- Front and both sides of a hollow, forward-leaning mast post on a survey boat.
- Datum: the top of the mast's foot plate, at the inner face of the post's back plate. x forward, z up.
- The back plate runs straight from (0, 0) to (288, 445) mm. It is 170 mm wide at the foot and 110 mm at the top, and closes the post.
- The foot plate extends to x = 93.
- A level radar plate lies on top at z = 445. The post should reach x = 353 there.
- A sensor shelf, 100 mm wide and open below, is welded to the front from z = 228 to 333. Two 6 mm leads enter the post under it through a 24 mm grommet hole.
- 16 kg of mast and sensors, centred 300 mm ahead of the foot; slams of 5 g.
- Salt spray.
- 20 a year.

One bent sheet can make three sides of the post, which leaves only the two seams at the back plate. Four separate plates would need four long welds and would pull out of line.

It is 3 mm 5052-H32, laser-cut and bent twice to a tapered channel with a 4 mm inside radius. Inside, it narrows from 170 to 110 mm to match the back plate. Its level depth goes from 83 mm at the foot to 65 mm at the top, so the front still lands on the foot plate.

At 5 g the mast bends the foot with 785 N × 0.3 m = 235 N m. The closed box there is so deep that the stress is only about 5 MPa. The size serves stiffness and room for leads.

Both ends are cut so that the leaning sheet's square edges stand on the level plates.

The 24 mm lead hole is at z = 260, on the centreline under the shelf, which shelters it from spray.

The part in CadQuery (millimetres):

```python
"""Post front, drawn in the boat's coordinates: the brief's datum lies at x = 332, y = 0, z = 1412."""

import cadquery as cq

BEND_R = {3: 4, 4: 5, 5: 7, 6: 9}
COVER_T = 3
LEAD_GROMMET = (24, 18)
STEP_Z = 1392
STEP_T = 12
MAST_FOOT_T = 8
POST_FOOT, POST_HEAD, POST_TOP = (332, 415, 85), (620, 685, 55), 1857
POST_TAP_Z = 1672
MAST_Z = STEP_Z + STEP_T + MAST_FOOT_T
POST_BACK = cq.Plane((POST_FOOT[0], 0, MAST_Z), (0, -1, 0), (MAST_Z - POST_TOP, 0, POST_HEAD[0] - POST_FOOT[0]))
POST_FRONT = cq.Plane((POST_FOOT[1], 0, MAST_Z), (0, 1, 0), (POST_TOP - MAST_Z, 0, POST_FOOT[1] - POST_HEAD[1]))


def on(plane, z):
    """The point of a plane at y = 0 and the height given."""
    return cq.Vector(plane.origin.x - (z - plane.origin.z) * plane.zDir.z / plane.zDir.x, 0, z)


def plate(form, normal, thickness):
    """Plates the face of a form that looks along normal, and the bends and sides that join to it."""
    front = form.faces(cq.selectors.DirectionSelector(normal)).vals()
    # the ends and the back are centred on y = 0, the bends and sides are not
    sides = form.faces().filter(lambda f: abs(f.Center().y) > 1).vals()
    body = cq.Workplane()
    for face in front + sides:
        if face.geomType() == "PLANE":
            solid = cq.Solid.extrudeLinear(face, face.normalAt() * thickness)
        else:
            solid = face.thicken(thickness)
        body = body.union(solid) if body.vals() and isinstance(body.val(), cq.Shape) else cq.Workplane(obj=solid)
    return body


POST_TAP = on(POST_FRONT, POST_TAP_Z)


def post_form(top_ease):
    """The leaning, tapered post; its ends are eased so that square-cut edges stand on the plates."""
    h0, h1, top = POST_FOOT[2], POST_HEAD[2], POST_TOP - top_ease
    corners = (
        on(POST_BACK, MAST_Z),
        on(POST_FRONT, MAST_Z - COVER_T * POST_FRONT.zDir.z),
        on(POST_FRONT, top),
        on(POST_BACK, top),
    )
    taper = (
        cq.Workplane("YZ")
        .polyline([(-h0, MAST_Z), (h0, MAST_Z), (h1, POST_TOP), (-h1, POST_TOP)])
        .close()
        .extrude(1000)
    )
    return (
        cq.Workplane("XZ")
        .polyline([(p.x, p.z) for p in corners])
        .close()
        .extrude(200, both=True)
        .intersect(taper)
        .faces(cq.selectors.DirectionSelector(POST_FRONT.zDir))
        .edges()
        .filter(lambda e: e.Length() > 400)
        .fillet(BEND_R[COVER_T])
    )


form = post_form(COVER_T * (POST_FOOT[2] - POST_HEAD[2]) / (POST_TOP - MAST_Z))
tap = (
    cq.Workplane(cq.Plane(POST_TAP, POST_FRONT.xDir, POST_FRONT.zDir))
    .circle(LEAD_GROMMET[0] / 2)
    .extrude(15, both=True)
)

result = plate(form, POST_FRONT.zDir, COVER_T).cut(tap)
```
